In a 32 mm bore air cylinder, this piece carries the piston's seals and guide and is clamped on the rod with 6.2 kN. Count from its front face. The rod's 12 mm shoulder bears at 3 mm, and an 8 mm spigot passes through. A cap behind it, with a 27 mm flange and a 19.8 mm hub, bears at 10.6 mm and encloses a 27 x 20 x 3 magnet. It must hold two lip seals 24 x 32 x 3.25, one facing each way, a split guide ring 30 x 32 x 4.8 as far to the rear as possible, and an 8 x 1.5 O-ring on the spigot. A buffer in the front face, 20.9 mm across with a 21.8 mm foot 1 mm high, sits 2 mm deep and passes on 3.5 kN. The yearly number is 3,000.

Seals, guide and rod bore have to run true to each other, so both seal grooves, the guide seat, the bore and the magnet's pocket are turned in one chucking from 6061-T6 bar; the front dish takes a second.

The seals sit back to back in 3.5 mm grooves, with a 31.4 mm land between their heels. The guide groove follows at 10.2 to 15.2 mm, which fixes the length at 16 mm. The magnet's pocket, 27.2 mm across and 5.4 mm deep, lies under the guide's 30 mm seat and saves length; the wall between them is 1.4 mm. The O-ring goes in an open counterbore, 10.4 mm across and 2 mm deep, that the cap closes, so the ring needs no inside groove.

The buffer's dish is 21 mm with a 22 mm undercut. That leaves 1 mm of wall to the front seal groove.

The model, in FreeCAD:

```python
"""Piston half. Front face at z = 0; the magnet's pocket lies under the guide ring's seat"""

from math import radians, tan
import FreeCAD as App
import Part
from FreeCAD import Vector

CHAMFER = 0.3
LEAD_ANGLE = 30  # lead-ins that a seal passes
ORING_SQUEEZE = 0.2
PISTON_ORING_CORD = 1.5
PISTON_ORING_SEAT_DEPTH = 2  # an open counterbore, which the piston cap closes
SPIGOT_SIZE = 8
HALF_LENGTH = 16
PISTON_D = 31
FLANGE_WIDTH = 1.2
HEEL_LAND_D = 31.4  # between the heels of the two seals
HEEL_LAND_WIDTH = 1.2
SEAL_ROOT_D = 24
SEAL_GROOVE_WIDTH = 3.5
GUIDE_LAND_WIDTH = 0.8
GUIDE_SEAT_D = 30  # backs the guide ring over its whole width
GUIDE_GROOVE_WIDTH = 5
MAGNET_POCKET_DEPTH = 5.4
CLAMP_FACE = 3  # where the rod's shoulder bears
CLAMP_SEAT_D = 15.5  # clears the rod's shoulder, and leaves a ledge for the buffer to spread on
DISH_D = 21
DISH_DEPTH = 2
UNDERCUT_D = 22
UNDERCUT_WIDTH = 1.1
MAGNET_D = 27
MAGNET_PLAY = 0.2
LEAD_SLOPE = tan(radians(LEAD_ANGLE))
HEEL_LAND_AT = FLANGE_WIDTH + SEAL_GROOVE_WIDTH
SEAL_GROOVES_AT = (FLANGE_WIDTH, HEEL_LAND_AT + HEEL_LAND_WIDTH)
GUIDE_GROOVE_AT = HALF_LENGTH - GUIDE_LAND_WIDTH - GUIDE_GROOVE_WIDTH
MAGNET_POCKET_D = MAGNET_D + MAGNET_PLAY
POCKET_FLOOR = HALF_LENGTH - MAGNET_POCKET_DEPTH
PISTON_ORING_SEAT_D = SPIGOT_SIZE + 2 * PISTON_ORING_CORD * (1 - ORING_SQUEEZE)
PISTON_ORING_AT = POCKET_FLOOR - PISTON_ORING_SEAT_DEPTH
PISTON_ORING_LEAD = CHAMFER / LEAD_SLOPE


def turned(points):
    """Revolves the outline of (diameter, z) points about Z."""
    outline = [Vector(d / 2, 0, z) for d, z in points]
    face = Part.Face(Part.makePolygon(outline + outline[:1]))
    return face.revolve(Vector(0, 0, 0), Vector(0, 0, 1), 360)


half = turned([
    # flange, seal grooves and heel land
    (PISTON_D - 2 * CHAMFER, 0),
    (PISTON_D, CHAMFER),
    (PISTON_D, SEAL_GROOVES_AT[0]),
    (SEAL_ROOT_D, SEAL_GROOVES_AT[0]),
    (SEAL_ROOT_D, HEEL_LAND_AT),
    (HEEL_LAND_D, HEEL_LAND_AT),
    (HEEL_LAND_D, SEAL_GROOVES_AT[1]),
    (SEAL_ROOT_D, SEAL_GROOVES_AT[1]),
    (SEAL_ROOT_D, SEAL_GROOVES_AT[1] + SEAL_GROOVE_WIDTH),
    (PISTON_D, SEAL_GROOVES_AT[1] + SEAL_GROOVE_WIDTH),
    # guide ring's groove and land
    (PISTON_D, GUIDE_GROOVE_AT),
    (GUIDE_SEAT_D, GUIDE_GROOVE_AT),
    (GUIDE_SEAT_D, GUIDE_GROOVE_AT + GUIDE_GROOVE_WIDTH),
    (PISTON_D, GUIDE_GROOVE_AT + GUIDE_GROOVE_WIDTH),
    (PISTON_D, HALF_LENGTH - CHAMFER),
    (PISTON_D - 2 * CHAMFER, HALF_LENGTH),
    # magnet's pocket and O-ring seat
    (MAGNET_POCKET_D + 2 * CHAMFER, HALF_LENGTH),
    (MAGNET_POCKET_D, HALF_LENGTH - CHAMFER),
    (MAGNET_POCKET_D, POCKET_FLOOR),
    (PISTON_ORING_SEAT_D + 2 * CHAMFER, POCKET_FLOOR),
    (PISTON_ORING_SEAT_D, POCKET_FLOOR - PISTON_ORING_LEAD),
    (PISTON_ORING_SEAT_D, PISTON_ORING_AT),
    # rod's hole, clamp face and the buffer's dish
    (SPIGOT_SIZE, PISTON_ORING_AT),
    (SPIGOT_SIZE, CLAMP_FACE + CHAMFER),
    (SPIGOT_SIZE + 2 * CHAMFER, CLAMP_FACE),
    (CLAMP_SEAT_D, CLAMP_FACE),
    (CLAMP_SEAT_D, DISH_DEPTH),
    (UNDERCUT_D, DISH_DEPTH),
    (UNDERCUT_D, DISH_DEPTH - UNDERCUT_WIDTH),
    (DISH_D, DISH_DEPTH - UNDERCUT_WIDTH),
    (DISH_D, CHAMFER),
    (DISH_D + 2 * CHAMFER, 0),
])

result = half
Part.show(result)
```
